- The lowest member of a load box's front wall; it ties the box down to the base frame.
- It fits between two corner posts, 640 mm apart and 30 mm square. Datum: its left end, the floor below it and the wall's front face.
- A 1 mm steel wall sheet stands on its top, 30 mm above the floor and 19 mm behind the front face.
- Two joining plates on the front face are each held by two M6 bolts right through the rail, 12 mm above the floor, at 17, 47, 593 and 623 mm.
- Load: about 240 N from goods pushing on the wall, and the bolts' full clamp.
- Outdoors, 50 a year.

Posts and wall sheet already set the outside at 30 × 30 mm, so stock square tube only needs sawing to 640 mm. The load is small, and a 1.5 mm wall in S235 carries it and still welds well to the 1 mm sheet. The sheet lands on the flat of the top, clear of the 3 mm corner radii.

Thin walls have one drawback: an M6 bolt through the tube would squeeze them together and lose its clamp. The four holes are therefore 10 mm, not 6.6 mm, so that a sleeve can be welded through both walls to take the bolt's force.

The holes sit 3 mm below the tube's middle, to match the joining plates, and are drilled in a jig. The pattern is the same from either end.

CAD program (CadQuery, mm):

```python
"""Bottom front rail.

z runs along the rail from its left end, seen from the front; x points rearward and y up.
The origin is in the middle of the tube's section, so the front face is x = -15 and the floor y = -15.
"""

import cadquery as cq

CRUSH_HOLE = {6: 10, 8: 14}  # for the sleeve round a bolt that passes through a tube
CELL = 30
BASE_Z = 390
BASE_TOP = BASE_Z + 2 * CELL
SLOT_Z = (BASE_Z + CELL / 2, BASE_TOP - CELL / 2)
PLATE_IN = 62
FLOOR_T = 3
BOX_W = 700
BOX_Z = BASE_TOP + FLOOR_T
TUBE = 30
TUBE_R = 3
BOX_WALL = 1.5
END_L = BOX_W - 2 * TUBE
PLATE_BOLT_Z = SLOT_Z[1] + CELL


def rounded_bar(w, r, length):
    """A square bar along z with rounded corners."""
    return cq.Workplane("XY").rect(w, w).extrude(length).edges("|Z").fillet(r)


length = END_L

first = PLATE_IN - TUBE
bolts = [middle + s * CELL / 2 for middle in (first, length - first) for s in (1, -1)]

tube = rounded_bar(TUBE, TUBE_R, length).cut(
    rounded_bar(TUBE - 2 * BOX_WALL, TUBE_R - BOX_WALL, length)
)

bolt_holes = (
    cq.Workplane("YZ")
    .pushPoints([(PLATE_BOLT_Z - BOX_Z - TUBE / 2, z) for z in bolts])
    .circle(CRUSH_HOLE[6] / 2)
    .extrude(TUBE, both=True)
)

result = tube.cut(bolt_holes)
```
